- Purpose: keep an M5 × 0.8 adjusting screw from creeping in a pneumatic cylinder's cover, while a hex key can still turn it.
- Seat, measured forward from its floor: a hole 8.0 mm across and 3.0 mm deep, with an undercut 9.0 mm across over the first 1.0 mm.
- The screw runs through the middle. Its own sealant fills the thread's root.
- Air at up to 6.9 bar can reach the floor of the seat and push forward.
- It is pushed in from the front by hand, before the screw.
- Indoors, with traces of grease; 400 a year.

The ring must squeeze a thread, spring back and snap past an edge, so it is polyurethane, turned and parted from hard rod. A mould would not pay for so simple a ring at 400 a year.

Its 4.2 mm hole is 0.8 mm smaller than the thread's crests, and this squeeze holds the setting. Outside it measures 8.2 mm in an 8.0 mm hole, which also presses it inward on the screw.

A 9 mm bead, 1 mm high, sits in the undercut. Air can push with at most 0.69 × π/4 × (9² − 5²) = 30 N. Over the bead's root, π × 8 × 1 mm, that is 1.2 MPa in shear. The bead's leading edge is bevelled so that it enters the smaller hole.

The part in CadQuery (millimetres):

```python
"""Stop seal. A polyurethane ring that grips the crests of the stop screw's thread and keeps the setting; the screw's sealant fills the root."""

import cadquery as cq

M5 = (5, 0.8)
STOP_SEAL_D = 8.0
STOP_SEAL_T = 3.0
STOP_SEAL_GRIP = 0.2
BEAD_D, BEAD_H = 9.0, 1.0  # the seal's bead lies in an undercut, so that the air can't lift it


def core(thread):
    """Tap drill."""
    return thread[0] - thread[1]


outside, inside = (STOP_SEAL_D + STOP_SEAL_GRIP) / 2, core(M5) / 2
seal = (
    cq.Workplane("XZ")
    .polyline([(inside, 0), (STOP_SEAL_D / 2, 0), (BEAD_D / 2, (BEAD_D - STOP_SEAL_D) / 2), (BEAD_D / 2, BEAD_H),
               (outside, BEAD_H), (outside, STOP_SEAL_T), (inside, STOP_SEAL_T)])
    .close()
    .revolve(360, (0, 0, 0), (0, 1, 0))
)

result = seal
```
